- Main member of a robot's upper arm, between shoulder and elbow.
- Datum: the shoulder collar's shoulder, z toward the elbow. The elbow collar's shoulder is at z = 306.
- Each aluminium collar has a Ø87.7 spigot, 20 long, with a Ø3 pin hole in each side, 10 from its shoulder.
- Collar screws, with heads 9 across, must pass alongside at radius 53.
- Two light strips, 8 wide, run the full length on the same two sides as the pins. Each has a 2 mm lead from inside, at the shoulder end.
- Peak load 204 Nm, as bending or as twist.
- Stiffness: 40 Nm at the near end, falling to 25 at the far end, may add 0.2 mm of sag at the tool, 670 from mid-length.
- Light weight matters. Wiped daily.
- 300 a year.

Stiffness decides this tube. The passing screw heads limit the outside to Ø97, and a wide thin tube is the lightest way to be stiff. I take Ø94 with a 3 wall in 6061, which weighs 0.7 kg; the same tube in steel would weigh 2.1.

Its second moment is 889,000 mm⁴. The mean 33 Nm bends it by 33,000 x 306 / (69,000 x 889,000) = 0.16 mrad, or 0.11 mm at the tool. At 204 Nm the bending stress is 11 MPa, and about three times that at a hole's edge.

Ø94 x 3 isn't a usual stock size, and a bore as it comes from the mill can be out by more than the epoxy's gap. So the tube is turned and bored from Ø100 stock with a 10 wall, faced square to 306 and drilled. The Ø88 bore leaves 0.15 a side for epoxy on the spigots. Reamed Ø3 holes, 10 from each end, take pins that set the angle between the collars while the bond cures. A Ø5 hole on each side at z = 30 passes the light lead, clear of the spigot's end. The strips later cover both pins and holes.

CAD program (CadQuery, mm):

```python
"""Upper arm tube."""

import cadquery as cq

UPPER_ARM = 490
FINE_EDGE = 0.3
BRANCH = 68
UPPER_TUBE_D = 94
UPPER_TUBE_WALL = 3
UPPER_COLLAR = 24
SPIGOT = 20
TUBE_PIN = 3
UPPER_TUBE = UPPER_ARM - 2 * (BRANCH + UPPER_COLLAR)
STRIP_HOLE = 5
STRIP_FEED = 30  # from the tube's end to the hole under each light strip


def cross_holes(heights, d):
    """Holes through both walls of a tube, under its light strips."""
    return (
        cq.Workplane("YZ")
        .pushPoints([(0, z) for z in heights])
        .circle(d / 2)
        .extrude(UPPER_TUBE_D, both=True)
    )


tube = (
    cq.Workplane("XY")
    .circle(UPPER_TUBE_D / 2)
    .circle(UPPER_TUBE_D / 2 - UPPER_TUBE_WALL)
    .extrude(UPPER_TUBE)
    .faces("|Z")
    .edges()
    .chamfer(FINE_EDGE)
)

result = (
    tube
    .cut(cross_holes([STRIP_FEED], STRIP_HOLE))
    .cut(cross_holes([SPIGOT / 2, UPPER_TUBE - SPIGOT / 2], TUBE_PIN))
)
```
